A robot's chest screen has to hang on its frame so that one person can hook it on and lift it off. Your part is what it hangs on, four per robot and 4,000 a year.

Each one is fixed to a steel cheek by an M5 button-head screw into a thread in the cheek. The screen brings a bracket of 2 mm steel sheet, whose middle runs 4 mm from the cheek's face. The bracket is pushed on from the front and drops 10 mm, until a slot 9.3 mm wide holds it. 

The left and right brackets may be up to 1.5 mm too near or too far apart for the welded frame. A 50 N push at the screen's lower edge can load one stud across its axis with 110 N. The hooking is repeated at every service.

The bracket must drop on easily, stay captive sideways and forgive a welded frame. A grooved round stud does all three at any angle of rotation. It is turned from stainless 303, which needs no plating that the bracket could scrape off.

The stud is 15 mm across and 8 mm long, so that the groove lies in its middle and it fits either way round. Its groove is 9 mm in diameter, to suit the 9.3 mm slot, and centred 4 mm from the cheek.

The groove's floor is 3.5 mm wide for the 2 mm sheet. Each side can therefore shift 0.75 mm either way, and the pair takes up the 1.5 mm. Sloping flanks lead the sheet in.

A 5.2 mm bore passes the screw and leaves 1.9 mm of wall under the groove. The 110 N bear on 9 x 2 mm, about 6 MPa.

The model, in CadQuery:

```python
"""Screen stud. The flanks of its groove lead the bracket in; a pair takes up 1.5 mm each way between brackets and frame."""

import cadquery as cq

STUD_D = 15
STUD_NECK = 9
STUD_BORE = 5.2
STUD_LONG = 8
STUD_GROOVE = 3.5

STUD_PROFILE = [(STUD_D / 2, 0), (STUD_D / 2, 1), (STUD_NECK / 2, (STUD_LONG - STUD_GROOVE) / 2), (STUD_NECK / 2, (STUD_LONG + STUD_GROOVE) / 2),
                (STUD_D / 2, STUD_LONG - 1), (STUD_D / 2, STUD_LONG)]

# outline given as (radius, z), revolved about Z
stud = (
    cq.Workplane("XZ")
    .polyline([(STUD_BORE / 2, 0), *STUD_PROFILE, (STUD_BORE / 2, STUD_LONG)])
    .close()
    .revolve(360, (0, 0, 0), (0, 1, 0))
)

result = stud
```
